Please design the brace that stops the dredge's top beam from rolling on its seats. The beam is a steel box, 60 mm wide and 120 mm high, with outer corners of 16 mm radius. It lies along the middle of a seat plate 240 mm wide. Take the foot of the beam's side face as datum: the seat then runs 90 mm outward, and the flat of the beam's side lies between 16 and 104 mm up.

The sheave hangs in front of the beam and puts 2.1 kN m of twist into each end. An end plate shares this, but let one pair of braces, one on each side of the beam, carry it all. That is 35 kN of shear along each side face. Both neighbours are weldable structural steel. Two pairs per dredge, 80 pieces a year.

A triangular plate welded to both faces turns the beam's twist into push and pull on the seat. I cut it by laser from 8 mm S235.

It is 104 mm high, because the beam's flat side ends there and a weld higher up would have to bridge the rounded corner. Along the 88 mm of flat, 35 kN gives 35,000 / (8 × 88) = 50 MPa.

It reaches 78 mm out over the seat, which leaves 12 mm at the seat's edge for the weld to run round the end. Both tips are cut off square at 8 mm: a sharp point would burn away in welding.

The model, in build123d:

```python
"""Gusset."""

from build123d import *

BEAM = (60, 120, 8)
GUSSET_T = 8
GUSSET_W = 78
GUSSET_TOE = 8


def outline(points, plane=Plane.XY):
    """A face through corners (u, v) or (u, v, radius)."""
    with BuildSketch(plane) as sketch:
        Polygon(*[p[:2] for p in points], align=None)
        for u, v, radius in (p for p in points if len(p) == 3):
            fillet(sketch.vertices().sort_by_distance((u, v, 0))[0], radius)
    return sketch.sketch


top = BEAM[1] - 2 * BEAM[2]
with BuildPart() as plate:
    extrude(outline([(0, 0), (GUSSET_W, 0), (GUSSET_W, GUSSET_TOE), (GUSSET_TOE, top), (0, top)]), GUSSET_T / 2, both=True)

result = plate.part
```
